This ring closes a slit bronze nut on a fine spindle by 0.03 mm in diameter and holds that setting. Measured forward from the nut's rear end, an outside cone grows from 11.6 mm by 0.25 mm in diameter per millimetre over the first 3 mm, and an M13 × 0.5 thread follows up to 5.5 mm. The room round it is 18 mm in diameter, from 7 mm ahead of the nut's end to 0.5 mm behind it, and tools reach it only from the rear. 300 a year.

The setting has to be fine, and thread and cone together make it so. One turn moves the ring 0.5 mm and closes the nut by 0.125 mm, so 0.03 mm takes about a quarter of a turn.

The ring is 17 mm in diameter, 0.5 mm clear all round, and 5.5 mm long, so it ends flush with the nut. Its thread is 3.3 mm long. Its own cone is only 1.2 mm long and bears on the very end of the nut, where the slit fingers bend most easily.

Two 1.2 mm holes in the rear face take a pin spanner. Thread locker holds the ring once the drag is right.

It is turned from free-cutting brass, with cone and thread in one chucking, so that all four fingers are pressed alike.

The part in FreeCAD (millimetres):

```python
"""Nut ring; origin in the middle of its front face, Z toward the rear, so that the nut's rear end lies at Z = 5.5."""

import math
import FreeCAD as App
import Part
from FreeCAD import Vector

NZ = Vector(0, 0, -1)
SIDES = (-1, 1)
DRILL_POINT = 140
LEAD_IN = 0.3

RING_THREAD = (13, 0.5)
NUT_CONE_END_D, NUT_TAPER = 11.6, 0.25
NUT_SQUEEZE = 0.03  # the ring closes the nut on the greased spindle, to a drag of 10 to 15 N mm, and is then locked
NUT_RING_D = 17
NUT_RING_L = 5.5
NUT_RING_THREAD_L = 3.3
NUT_RING_CONE_L = 1.2
RING_SPANNER_HOLES = [Vector(s * 7.2, 0, NUT_RING_L) for s in SIDES]
RING_SPANNER_HOLE_D, RING_SPANNER_HOLE_DEPTH = 1.2, 1.5


def half_section(*corners):
    """A face to revolve about Z, from corners (diameter, station)."""
    points = [Vector(diameter / 2, 0, station) for diameter, station in corners]
    return Part.Face(Part.makePolygon(points + points[:1]))


def turned(*corners):
    return half_section(*corners).revolve(Vector(0, 0, 0), Vector(0, 0, 1), 360)


def drill(shape, mouths, d, depth):
    """Cuts a set of like holes, each with its drill point."""
    point = d / 2 / math.tan(math.radians(DRILL_POINT / 2))
    for p in mouths:
        hole = Part.makeCylinder(d / 2, depth, p, NZ)
        tip = Part.makeCone(d / 2, 0, point, p + NZ * depth, NZ)
        shape = shape.cut(hole.fuse(tip))
    return shape


def cone_d(from_end):
    return NUT_CONE_END_D + NUT_TAPER * from_end


d, core, cone = RING_THREAD[0], RING_THREAD[0] - RING_THREAD[1], NUT_RING_L - NUT_RING_CONE_L
narrow, wide = (cone_d(from_end) - NUT_SQUEEZE for from_end in (0, NUT_RING_CONE_L))
ring = turned(
    (d, 0),
    (NUT_RING_D - 2 * LEAD_IN, 0),
    (NUT_RING_D, LEAD_IN),
    (NUT_RING_D, NUT_RING_L),
    (narrow, NUT_RING_L),
    (wide, cone),
    (core, cone),
    (core, NUT_RING_THREAD_L),
    (d, NUT_RING_THREAD_L),
)
ring = drill(ring, RING_SPANNER_HOLES, RING_SPANNER_HOLE_D, RING_SPANNER_HOLE_DEPTH)

result = ring
Part.show(result)
```
